In a motor starter, a thermal relay must sit at the height of the contactor's terminals, well above the steel plate that carries both. Design its support. Datum: the plate's face at z 0, x from the plate's middle, y from the line through the relay's two fixings.
- Relay: its ears rest at z 55.5, with M4 screws at x -52 and 65.5 that reach 4.3 mm beyond them.
- Relay body: hangs between the ears down to z 8, from x -39.2 to 46.
- Plate: 2 mm steel, x ±55, y -16 upward. The joint is permanent.
- Room: enclosure walls at x -61 and 75. Keep within y ±17, clear of the plate's own screws.
- Load: a finger presses the relay's reset towards the plate with up to 20 N.

We need 20,000 a year.

The relay hangs almost down to the plate but is held by ears at its top, so the support has to pass round it. One strip of 2 mm DC01, 24 mm wide, does this with four bends: a foot on the plate, two legs, and two ears turned outwards. A strip of constant width is simple to stamp, and its long foot spot welds to the plate.

The legs' inner faces are at x -41 and 52.5, which leaves 1.8 and 6.5 mm beside the relay's body. The ears' top faces are at 55.5 mm, so the relay meets the contactor's terminals without packing.

Even if one ear took the whole reset force, it would see 20 N × 12 mm / 16 mm³ = 15 MPa.

Each ear has a collar drawn 1.7 mm down and tapped M4, which gives 3.7 mm of thread where the sheet alone gives 2. The collars stand at least 4 mm from the bends, so bending does not distort them. Zinc plating follows welding.

CAD program (FreeCAD, mm):

```python
"""Relay bracket."""

import FreeCAD as App
import Part
from FreeCAD import Vector

COLLAR_H = {(3, 1.2): 1.1, (4, 1.2): 1.3, (4, 2): 1.7, (5, 2): 2}  # drawn and tapped collars, by thread and sheet
SHEET = 1
FOOT_H = 2
RESET_Y = -42
STANDOFF_H = 10
PLATE_T = 2
CHASSIS = Vector(-7, 17, FOOT_H + SHEET + STANDOFF_H + PLATE_T)
SEAT = 74
CONTACT_T = 2
DECK = SEAT + CONTACT_T
CASE_H = 22
PRONG_T = 1.5
RELAY = Vector(CHASSIS.x, RESET_Y, CHASSIS.z + DECK + PRONG_T - CASE_H)
RELAY_EARS = [(-52, -12), (65.5, -12)]
BRACKET_W = 24


def pins(places, d, z0, z1):
    return [Part.makeCylinder(d / 2, z1 - z0, Vector(x, y, z0)) for x, y in places]


def tapped_collars(body, places, d, t, z=0):
    """Threads in collars drawn down from a sheet that lies on z."""
    body = body.fuse(pins(places, d + t, z - COLLAR_H[d, t], z)).removeSplitter()
    return body.cut(pins(places, d, z - COLLAR_H[d, t], z + t))


def edges_at(shape, corners):
    """Edges across the sheet, by the x and z of their corners."""
    return [e for e in shape.Edges
            if any(e.CenterOfMass.distanceToPoint(Vector(x, 0, z)) < 0.001 for x, z in corners)]


BRACKET_H, BRACKET_LEGS = RELAY.z - CHASSIS.z, (RELAY_EARS[0][0] + 10, RELAY_EARS[1][0] - 12)

left, right = RELAY_EARS[0][0] - 6, RELAY_EARS[1][0] + 6
leg0, leg1 = BRACKET_LEGS
half = PLATE_T / 2
under = BRACKET_H - PLATE_T

# Corners on the outside and on the inside of the four bends
outer = [(leg0 + half, BRACKET_H), (leg0 - half, 0), (leg1 + half, 0), (leg1 - half, BRACKET_H)]
inner = [(leg0 - half, under), (leg0 + half, PLATE_T), (leg1 - half, PLATE_T), (leg1 + half, under)]

outline = [(left, BRACKET_H), outer[0], inner[1], inner[2], outer[3], (right, BRACKET_H),
           (right, under), inner[3], outer[2], outer[1], inner[0], (left, under)]
points = [Vector(x, -BRACKET_W / 2, z) for x, z in outline]
section = Part.Face(Part.makePolygon(points + points[:1]))

bracket = section.extrude(Vector(0, BRACKET_W, 0))
bracket = bracket.makeFillet(PLATE_T, edges_at(bracket, inner))
bracket = bracket.makeFillet(2 * PLATE_T, edges_at(bracket, outer))
bracket = tapped_collars(bracket, [(x, 0) for x, _ in RELAY_EARS], 4, PLATE_T, under)

result = bracket
Part.show(result)
```
